This is the face of a two-stick toy remote. Origin midway between the sticks on the remote's back, z toward the user, mm.

- Rear shell: rim at z 15.5, outline 90 x 56, lip 1.2 high. Its 2.2 x 9.5 thread-forming screws start at z 13.7, at (±7.5, 10.5) and (±35, -27.5).
- Board: z 15.5 to 16.7, same screws at (±35, -12), locating holes 1.8 at (-12, -20.5) and (7.6, -8). Notches 5 wide, open to its upper edge, let this face's bosses for the rear shell's screws pass at (±7.5, 10.5).
- Sticks: pivots (±20, 0, 22.7), tilting 25° on both axes, each with a dome of radius 12.5 and a 12 mm pad whose underside is 16.2 above the pivot.
- Trim rockers 12 x 4, axles 1.6 x 7 at z 26.7, at (0.9, -6) turned 98° and (26, -19) turned 13°, tops at z 31.7. A post of the rear shell rises through the board under the middle of each axle and bears it at z 25.9.
- Power slider at (0, -17.4): block 7.8 x 5.9, travel 2 along x, its plate's top at z 27.55.
- 3 mm lamp at (0, 7.4), tip z 30.5.
- Survives 1 m falls; 200,000 yearly.

Board, rockers and rear shell all come up from behind, so one ABS moulding with a 1.8 mm wall can carry them on bosses and saddles that hang from its ceiling and release straight out of the mould.

The stick openings are 19.4 mm rounded squares. Behind each is a bowl 0.4 mm clear of the dome. A raised ring round it tops out at z 32.3, just low enough for the pad to pass in the corners of its travel.

Screw bosses are 4.4 mm across with 1.75 mm pilots. Those for the board end at z 16.7 and those for the rear shell at z 15.5. Two 1.6 mm pins locate the board before its screws go in.

Each rocker's axle lies in two saddles that open downward, with 0.15 mm of room above it, so tolerances cannot hold a switch pressed. The middle panel is sunk 0.8 mm, and its 10.5 x 6.5 mm window gives the slider's block its travel. A rebate in the rim takes the lip.

CAD program (FreeCAD, mm):

```python
"""Front shell."""

import math

import FreeCAD as App
import Part
from FreeCAD import Vector

DRAFT = 1
TX_WALL, TX_SEAM, TX_FACE, TX_LIP = 1.8, 15.5, 30.5, 1.2  # depths
TX_RIM = [(0, 17.7), (6, 17.7), (11.5, 17.8), (14.5, 18.9), (17.5, 19.9), (21.5, 19.2), (26.5, 17), (33.5, 11), (40.3, 1), (44, -11),
          (45, -21.5), (44.2, -29), (41, -34), (34.5, -36), (27.5, -34.4), (22.5, -31.2), (18.5, -28), (13.5, -27.1), (6.5, -27.1), (0, -27.1)]
TX_FLAT = [(0, 12.5), (6, 12.5), (11, 12.6), (14, 13), (17, 13.4), (20.5, 13), (24.5, 11.2), (29, 6.5), (33, -1), (35.5, -11),
           (36.5, -19), (36.3, -24), (35, -27), (32.3, -28), (28.5, -27.2), (24.5, -25.2), (20, -23.5), (13.5, -23), (6.5, -23), (0, -23)]
SHOULDER = math.radians(86)  # so much of an ellipse lies between seam and flat
TX_BACK = [(0, 13), (6, 13), (11, 13), (14, 13), (17, 12.7), (20, 12), (23.5, 10.3), (27, 6.5), (29, -1), (30, -10),
           (30.5, -16), (30.5, -20), (30, -22.5), (28.5, -24), (26, -24.2), (23, -23.7), (19, -23.2), (13.5, -23), (6.5, -23), (0, -23)]
PANEL_DEPTH = 0.8
PANEL_FLOOR = [(14, 11.5), (9, -13), (13, -30)]  # right half of the sunk middle panel
PANEL_EDGE = [(17, 12), (14.5, -13), (19, -30)]
PLATE, PLATE_Y, PLATE_DEPTH = (14, 5), 15.1, 0.3  # recess for the name, above the lamp
PLATE_LEDGE = 26  # down the steep shoulder the recess ends on a level ledge, which leaves a blunt edge
GRIP_SWELL, GRIP_INNER_R = 0.45, 16.9
GRIP = [(48, 3.5), (35, 0.5), (15.4, -15.5), (19.6, -28), (19.6, -40), (48, -40)]
BEZEL_R, BEZEL_RING_R, BEZEL_TOP, BEZEL_DISH = 15.8, 13.7, 32.3, 0.8
GATE_W, GATE_R = 19.4, 8.2
TX_SCREW_D = 2.2
TX_PILOT_D = 1.75
TX_BOSS_D = 4.4
SHELL_SCREWS = [(side * x, y) for side in (-1, 1) for x, y in ((7.5, 10.5), (35, -27.5))]
BOARD_SCREWS = [(side * 35, -12) for side in (-1, 1)]
BOARD_PINS = [(-12, -20.5), (7.6, -8)]
PIN_D, PROP_D = 1.6, 2.6
TX_BOARD_T = 1.2
TX_BOARD_TOP = TX_SEAM + TX_BOARD_T
STICK_PITCH = 40
STICK_PIVOT = 6
STICK_Z = TX_BOARD_TOP + STICK_PIVOT
CAP_R = 12.5
LAMP_Y, LAMP_D = 7.4, 3
TRIMS = {"pitch trim": (0.9, -6, 98), "roll trim": (26, -19, 13)}  # x, y, direction
ROCKER_L = 12
ROCKER_W = 4
ROCKER_PIVOT = 26.7
TRUNNION_D, TRUNNION_SPAN = 1.6, 7
ROCKER_FLOAT = 0.15  # room above the axle, so that no tolerance holds a switch shut
SLIDER_Y = -17.4
SLIDER_WINDOW = (10.5, 6.5)
PANEL_CEILING, GRIP_CEILING = TX_FACE - PANEL_DEPTH - TX_WALL, TX_FACE + GRIP_SWELL - TX_WALL
ORIGIN, Z_AXIS = Vector(0, 0, 0), Vector(0, 0, 1)


def turned(*profile):
    """A solid of revolution about Z, from (radius, height) corners; a third number rounds that corner."""
    section = Part.makePolygon([Vector(corner[0], 0, corner[1]) for corner in profile + profile[:1]])
    solid = Part.Face(section).revolve(ORIGIN, Z_AXIS, 360)
    for r, z, rounding in [corner for corner in profile if len(corner) == 3]:
        edges = [e for e in solid.Edges
                 if abs(e.Length - 2 * math.pi * r) < 1e-4 and abs(e.CenterOfMass.z - z) < 1e-4]
        solid = solid.makeFillet(rounding, edges)
    return solid


def peg(d, tip, root, draft=DRAFT):
    """A round boss or core pin, d across at its tip and drafted wider toward its root."""
    return turned((0, tip), (d / 2, tip), (d / 2 + abs(root - tip) * math.tan(math.radians(draft)), root), (0, root))


def polygon(points, z):
    """A closed wire with straight sides."""
    return Part.makePolygon([Vector(p[0], p[1], z) for p in points + points[:1]])


def rectangle(length, width, radius, z):
    """A centred rectangle, with round corners if there is a radius."""
    x, y = length / 2 - radius, width / 2 - radius
    corners = [(x, y), (-x, y), (-x, -y), (x, -y)]
    if not radius:
        return polygon(corners, z)
    arcs = [Part.makeCircle(radius, Vector(cx, cy, z), Z_AXIS, 90 * k, 90 * k + 90) for k, (cx, cy) in enumerate(corners)]
    edges = []
    for arc, following in zip(arcs, arcs[1:] + arcs[:1]):
        edges += [arc, Part.makeLine(arc.Vertexes[-1].Point, following.Vertexes[0].Point)]
    return Part.Wire(edges)


def slab(length, width, radius, tip, root, draft=DRAFT):
    """A rounded block, of that size at its tip and drafted wider toward its root."""
    more = abs(root - tip) * math.tan(math.radians(draft))
    wide = rectangle(length + 2 * more, width + 2 * more, radius + more if radius else 0, root)
    return Part.makeLoft([rectangle(length, width, radius, tip), wide], True, True)


def smooth_curve(points, z):
    """A smooth closed curve."""
    curve = Part.BSplineCurve()
    curve.interpolate(Points=[Vector(p.x, p.y, z) for p in points], PeriodicFlag=True,
                      Parameters=[float(k) for k in range(len(points) + 1)])
    return Part.Wire([curve.toShape()])


def both_sides(half):
    """The whole outline from its right half, anticlockwise."""
    return [Vector(x, y, 0) for x, y in half[::-1]] + [Vector(-x, y, 0) for x, y in half if x]


def inset(points, by):
    """A closed anticlockwise outline, moved inward."""
    return [point + Z_AXIS.cross((after - point).normalize() + (point - before).normalize()).normalize() * by
            for before, point, after in zip(points[-1:] + points, points, points[1:] + points[:1])]


def gamepad(rim_z, flat_z, wall=0.0, swell=0.0):
    """Half of the gamepad's body, rounding off from the seam to a flat; with a wall, the room inside it; with a swell, so much fuller."""
    way = math.copysign(1, flat_z - rim_z)
    start, end = rim_z - way * wall / 4, flat_z - way * wall
    rim, flat = inset(both_sides(TX_RIM), wall - swell), inset(both_sides(TX_FLAT if way > 0 else TX_BACK), wall / 4 - swell)
    sections = []
    for k in range(13):
        t = k / 12
        up, inward = math.sin(t * SHOULDER) / math.sin(SHOULDER), 0.12 * t + 0.88 * (1 - math.cos(t * SHOULDER)) / (1 - math.cos(SHOULDER))
        sections.append(smooth_curve([a + (b - a) * inward for a, b in zip(rim, flat)], start + (end - start) * up))
    return Part.makeLoft(sections, True, False, False, 8)


def sunk_panel(face):
    return Part.makeLoft([polygon(both_sides(PANEL_FLOOR), face - PANEL_DEPTH),
                          polygon(both_sides(PANEL_EDGE), face + 0.1)], True, True)


def grips(rim_z, flat_z):
    """The two raised grips of one shell."""
    centre = Vector(STICK_PITCH / 2, 0, 0)
    # Half a turn keeps the cylinder's seam clear of the grip
    inner = Part.makeCylinder(GRIP_INNER_R, BEZEL_TOP, centre).rotated(centre, Z_AXIS, 180)
    pad = Part.Face(polygon(GRIP[::-1], 0)).extrude(Vector(0, 0, BEZEL_TOP)).cut(inner)
    # The two upright edges where the round cutout meets the outline
    edges = [e for e in pad.Edges
             if abs(e.Length - BEZEL_TOP) < 1e-4
             and abs(math.hypot(e.CenterOfMass.x - centre.x, e.CenterOfMass.y) - GRIP_INNER_R) < 1e-4]
    pad = pad.makeFillet(1.2, edges)
    pads = Part.Compound([pad, pad.mirror(ORIGIN, Vector(1, 0, 0))])
    return pads.common(gamepad(rim_z, flat_z, swell=GRIP_SWELL))


def name_plate():
    recess = slab(*PLATE, 0.6, PLATE_LEDGE, BEZEL_TOP, 0).translated(Vector(0, PLATE_Y, 0))
    recess = recess.makeFillet(0.5, [e for e in recess.Edges if abs(e.CenterOfMass.z - PLATE_LEDGE) < 1e-4])
    return recess.cut(gamepad(TX_SEAM, TX_FACE, PLATE_DEPTH))


def at(places, shape):
    return [shape.translated(Vector(x, y, 0)) for x, y in places]


def at_sticks(shape):
    return at([(-STICK_PITCH / 2, 0), (STICK_PITCH / 2, 0)], shape)


def at_trims(shape):
    return [shape.rotated(ORIGIN, Z_AXIS, angle).translated(Vector(x, y, 0)) for x, y, angle in TRIMS.values()]


def pilot_hole(mouth, end):
    """Core pin for a 2.2 mm thread-forming screw that comes from below."""
    return turned((0, mouth - 0.1), (TX_SCREW_D / 2 + 0.15, mouth - 0.1), (TX_PILOT_D / 2, mouth + 0.5), (TX_PILOT_D / 2 - 0.01 * (end - mouth), end), (0, end))


def lip_groove():
    """The rebate in the front shell's rim that takes the rear shell's lip."""
    up = Vector(0, 0, TX_LIP + 0.2)
    outer = Part.Face(smooth_curve(inset(both_sides(TX_RIM), TX_WALL / 2 - 0.06), TX_SEAM)).extrude(up)
    inner = Part.Face(smooth_curve(inset(both_sides(TX_RIM), TX_WALL + 0.8), TX_SEAM)).extrude(up)
    return outer.cut(inner)


room = gamepad(TX_SEAM, TX_FACE, TX_WALL).cut(sunk_panel(TX_FACE - TX_WALL))
room = room.multiFuse(
    at_sticks(peg(2 * (BEZEL_R - TX_WALL) - 0.3, BEZEL_TOP - TX_WALL - BEZEL_DISH, TX_SEAM + 3))
    + at_sticks(Part.makeSphere(CAP_R + 0.4, Vector(0, 0, STICK_Z), Z_AXIS, 10, 47, 360)))
# Bosses, posts and cradles hang from the ceiling
room = room.cut(at(SHELL_SCREWS, peg(TX_BOSS_D, TX_SEAM, TX_FACE, 0.6)))
room = room.cut(at(BOARD_SCREWS, peg(TX_BOSS_D, TX_BOARD_TOP, TX_FACE, 0.6)))
room = room.cut(at(BOARD_PINS, peg(PROP_D, TX_BOARD_TOP, TX_FACE, 0.6)))
room = room.cut(at(BOARD_PINS, turned((0, TX_SEAM), (PIN_D / 2 - 0.3, TX_SEAM), (PIN_D / 2, TX_SEAM + 0.4), (PIN_D / 2, TX_BOARD_TOP), (0, TX_BOARD_TOP))))
room = room.cut(at_trims(slab(TRUNNION_D + 2.3, TRUNNION_SPAN + 0.2, 0, ROCKER_PIVOT - TRUNNION_D / 2, TX_FACE)))

# Saddle: an upright slot, drawn at one end of the axle
saddle_r, saddle_y = TRUNNION_D / 2 + 0.1, TRUNNION_SPAN / 2 + 0.5
saddle_top = ROCKER_PIVOT + ROCKER_FLOAT - 0.1
saddle_low = saddle_top - 3
a, b = Vector(saddle_r, -saddle_y, saddle_low), Vector(saddle_r, -saddle_y, saddle_top)
c, d = Vector(-saddle_r, -saddle_y, saddle_top), Vector(-saddle_r, -saddle_y, saddle_low)
saddle = Part.Face(Part.Wire([
    Part.LineSegment(a, b).toShape(),
    Part.Arc(b, Vector(0, -saddle_y, saddle_top + saddle_r), c).toShape(),
    Part.LineSegment(c, d).toShape(),
    Part.Arc(d, Vector(0, -saddle_y, saddle_low - saddle_r), a).toShape(),
])).extrude(Vector(0, 2 * saddle_y, 0))

shell = gamepad(TX_SEAM, TX_FACE).cut([sunk_panel(TX_FACE), name_plate()])
bezel = turned((0, TX_SEAM + 2), (BEZEL_R + 0.2, TX_SEAM + 2), (BEZEL_R - 0.1, BEZEL_TOP, 0.8), (BEZEL_RING_R, BEZEL_TOP), (BEZEL_RING_R - 0.2, BEZEL_TOP - 0.3),
               (GATE_W / 2, BEZEL_TOP - BEZEL_DISH), (0, BEZEL_TOP - BEZEL_DISH))
# Body and grips stand on a block that is cut away again, which leaves the rim as one flat face
block = Part.makeBox(100, 70, 5, Vector(-50, -45, TX_SEAM - 5))
shell = shell.multiFuse([grips(TX_SEAM, TX_FACE + GRIP_SWELL)] + at_sticks(bezel) + [block])
shell = shell.cut(block)
shell = shell.cut(room)
shell = shell.cut(lip_groove())
# Openings
shell = shell.cut(at_sticks(slab(GATE_W, GATE_W, GATE_R, TX_FACE - 2, BEZEL_TOP + 1, 0)))
shell = shell.cut(at_trims(slab(ROCKER_L + 1.3, ROCKER_W + 0.6, 1.7, TX_FACE + GRIP_SWELL + 0.1, ROCKER_PIVOT - 2)))
shell = shell.cut(at_trims(saddle))
shell = shell.cut(slab(*SLIDER_WINDOW, 0.8, PANEL_CEILING - 1, BEZEL_TOP, 0).translated(Vector(0, SLIDER_Y, 0)))
shell = shell.cut(Part.makeCylinder(LAMP_D / 2 + 0.15, 5, Vector(0, LAMP_Y, PANEL_CEILING - 1)))
shell = shell.cut(at(SHELL_SCREWS, pilot_hole(TX_SEAM, PANEL_CEILING)))
shell = shell.cut(at(BOARD_SCREWS, pilot_hole(TX_BOARD_TOP, GRIP_CEILING)))

result = shell
Part.show(result)
```
